A pinch valve shuts a soft tube (4 mm outside, 0.5 mm walls) against a fixed pin. Design the moving piece. Heights in mm from the panel's face, outward positive.

- Housing: bore 16 from 5.2 to 21.8; neck 10 from -3 to 5.2; spring room 9.8 below, with a 7.2 hole in its floor at -16.
- Pin: 3 across, square to the axis at 15.8. The tube lies square to the pin and is pushed in along it, through a slot from 10.5 to 13.5 that ends 2.5 past the axis.
- Spring: 9.4 outside, 7.4 inside, standing at -16; 25 N at 17.8 long, 30 N after opening.
- Solenoid armature: M4 stud 7 long, shoulder at -19; pulls inward by 3 with 55 N.
- Finger button: bore 3.95 x 5, seated at 22.8.
- O-ring 8 x 1 keeps spills from the solenoid.
- 1,650 a year, eleven in each instrument.

One piece has to carry jaw, stop, seal and two fixings on one axis, so I turn it from stainless 303, which cuts freely but has to be wiped clean of saline. Jaw and pin slot are milled.

The jaw lies at 13.5 when shut, 0.8 mm under the pin. That squeezes the tube's two walls, 1.0 mm together, by a fifth. Its ridge is 1.5 mm wide; beside it the metal falls away by 3 mm, so nothing shears the tube at the housing's slot.

The pin runs in a slot 6.3 mm long. Its lower end stops the plunger when shut. After 3 mm of opening 0.3 mm remains, so the armature sets that end.

The body is 15.9 mm, for the 16 mm bore. Below it a 9.94 mm piston carries the O-ring in a groove of 8.24 mm, squeezed by 12 %, which stays in the neck through the whole stroke. The spring presses on the piston's foot, round a 7 mm stem. A 4 mm peg takes the button.

CAD program (CadQuery, mm):

```python
"""Valve plunger."""

import math
import cadquery as cq


def tan(a):
    return math.tan(math.radians(a))


SLOT_PAST = 2.5
ANVIL_Z = 15.8
ANVIL_D = 3
LIFT = 3
PINCH = 0.8
JAW_W = 1.5
BORE_D = 16
NECK_D = 10
STEM_D = 7
PLUNGER_FOOT, PISTON_FOOT, STEM_END = 8.5, 1.8, -19


def tapped(z, d, depth):
    """Blind threads, with the tap drill three pitches deeper."""
    drill, end = (d - PITCH[d]) / 2, z + depth + 3 * PITCH[d]
    return half_section((0, z), (d / 2, z), (d / 2, z + depth), (drill, z + depth),
                        (drill, end), (0, end + drill / tan(59))).revolve()


PITCH = {3: 0.5, 4: 0.7, 5: 0.8, 6: 1, 8: 1.25}


def half_section(*points):
    """A turned piece's (r, z) outline."""
    return cq.Workplane("XZ").polyline(points).close()


OVERTRAVEL = 0.3  # the upper end of the plunger's slot stays clear of the anvil pin when the armature seats
JAW_Z, ROOF_Z = ANVIL_Z - ANVIL_D / 2 - PINCH, ANVIL_Z + ANVIL_D / 2 + LIFT + OVERTRAVEL + 0.5
PLUNGER_D, PLUNGER_TOP, PIN_SLOT = BORE_D - 0.1, ROOF_Z + 1.7, (ANVIL_D + LIFT + OVERTRAVEL, ANVIL_D + 0.2)
PIN_SLOT_Z = ANVIL_Z + (LIFT + OVERTRAVEL) / 2
PEG_D = 4
PEG_H = 4.8
PISTON_D = NECK_D - 0.06
RING_ROOT = 8.24
RING_ZS = (2.7, 4.2)

r, piston, stem, peg, (low, high) = PLUNGER_D / 2, PISTON_D / 2, STEM_D / 2, PEG_D / 2, RING_ZS
plunger = half_section(
    (0, STEM_END), (stem - 0.3, STEM_END), (stem, STEM_END + 0.3), (stem, PISTON_FOOT), (piston - 0.2, PISTON_FOOT), (piston, PISTON_FOOT + 0.2),
    (piston, low), (RING_ROOT / 2, low), (RING_ROOT / 2, high), (piston, high), (piston, PLUNGER_FOOT), (r - 0.5, PLUNGER_FOOT), (r, PLUNGER_FOOT + 0.5), (r, PLUNGER_TOP),
    (peg, PLUNGER_TOP), (peg, PLUNGER_TOP + PEG_H - 0.3), (peg - 0.3, PLUNGER_TOP + PEG_H), (0, PLUNGER_TOP + PEG_H),
).revolve()

# beside the ridge the jaw stays below the head's slot, so that nothing shears the tube
jaw = (
    cq.Workplane("XZ", origin=(0, SLOT_PAST, 0))
    .moveTo(0, JAW_Z)
    .rect(BORE_D, ROOF_Z - JAW_Z, centered=(True, False))
    .extrude(BORE_D)
    .pushPoints([(side * (JAW_W + BORE_D) / 2, JAW_Z) for side in (-1, 1)])
    .slot2D(BORE_D, 2 * LIFT)
    .extrude(BORE_D)
)
pin_slot = cq.Workplane("XZ").pushPoints([(0, PIN_SLOT_Z)]).slot2D(*PIN_SLOT, angle=90).extrude(-BORE_D)

result = plunger.cut(jaw).cut(pin_slot).cut(tapped(STEM_END, 4, 9))
```
